Inside a cutter's turning tool socket, two bearings share one 58 mm housing bore. This part keeps the upper one from dropping. Heights are measured down from the upper bearing's lower face.

- Both bearings are 45 x 58 x 7. The lower one's top face is at 32.5 and must stay free to move axially by at least 0.2 mm.
- A sleeve 49 mm across turns inside.
- A bush, 10.97 mm across, enters through the housing at 20 and has to hold this part up.
- A switch barrel, 6.5 mm across, enters at 12, a quarter turn anticlockwise from the bush seen from above. It must not be touched.
- A spring pushes the turning parts up with 150 N, and they weigh 24 N with the tool. This part is loaded only when a tool is jerked downwards.
- Sealed space, 400 a year.

With 150 N of preload against 24 N of weight, this piece normally carries nothing, so a thin aluminium tube will do. It is turned from 6061-T6 and left bare, since it sits behind the seals.

The length is 32 mm. Held up against the upper bearing, it leaves 0.5 mm above the lower one; resting on the bush, which holds it on one side only, it tips by its 0.1 mm of play in the bore and leaves 0.28 mm beside the bush, but only about 0.1 mm opposite. The lower one still has its 0.2 mm, because it lifts the loose tube, which weighs 29 g, and is stopped only after 0.5 mm, when the tube meets the upper bearing.

The outside is 57.9 mm, an easy slide in the 58 mm bore. The inside is 54 mm, so the wall is just under 2 mm and the turning sleeve has 2.5 mm of air all round.

Two cross holes do the rest. The 11.4 mm hole takes the bush with 0.2 mm to spare on each side, so the bush carries the tube and also stops it turning. The 9 mm hole clears the switch barrel by 1.25 mm with the tube held up, and by at least 0.8 mm when it hangs on the bush.

The part in OpenSCAD (millimetres):

```openscad
// Spacer tube.
//
// Its lower end is z = 0 and z points up, so the upper bearing's lower face is at z = 32.
// The bush enters from +X and the switch from +Y.
// Constants that end in _Z are heights in the whole head, where the tube's lower end is at 92.

$fn = 180;

LEAD = 0.3;  // chamfer on the tube's end edges
HOUSING_Z = 80;
HOUSING_H = 54;
MAIN = [45, 58, 7];
LIP_T = 3;
LIP_D = 54;
FLANK_WALL = 10;
TUBE_HOLE = 11.4;  // the lock bush pins the tube under the upper bearing
TUBE_GAP = 0.5;  // the gap leaves the lower one to the wave spring
CAP_T = 3;
WAVE_H = 1.5;
LOCK_Z = 104;
R_SWITCH_Z = 112;
TUBE_WINDOW_D = 9;
HOUSING_TOP = HOUSING_Z + HOUSING_H;
LOWER_MAIN_Z = HOUSING_Z + CAP_T + WAVE_H;
UPPER_MAIN_Z = HOUSING_TOP - LIP_T - MAIN[2];
RIGHT = [0, 90, 0];
REAR = [-90, 0, 0];

TUBE_Z = LOWER_MAIN_Z + MAIN[2] + TUBE_GAP;
TUBE_H = UPPER_MAIN_Z - TUBE_Z;
TUBE_OUT = MAIN[1] - 0.1;

// A flat-bottomed or through hole into the face.
module bored(d, depth) {
    translate([0, 0, -depth])
        cylinder(d = d, h = depth);
}

// Half the section of the tube, with its end chamfers.
module section() {
    polygon([
        [TUBE_OUT / 2 - LEAD, 0],
        [TUBE_OUT / 2, LEAD],
        [TUBE_OUT / 2, TUBE_H - LEAD],
        [TUBE_OUT / 2 - LEAD, TUBE_H],
        [LIP_D / 2 + LEAD, TUBE_H],
        [LIP_D / 2, TUBE_H - LEAD],
        [LIP_D / 2, LEAD],
        [LIP_D / 2 + LEAD, 0]
    ]);
}

difference() {
    rotate_extrude()
        section();
    translate([MAIN[1] / 2, 0, LOCK_Z - TUBE_Z])
        rotate(RIGHT)
            bored(TUBE_HOLE, FLANK_WALL);
    translate([0, MAIN[1] / 2, R_SWITCH_Z - TUBE_Z])
        rotate(REAR)
            bored(TUBE_WINDOW_D, FLANK_WALL);
}
```
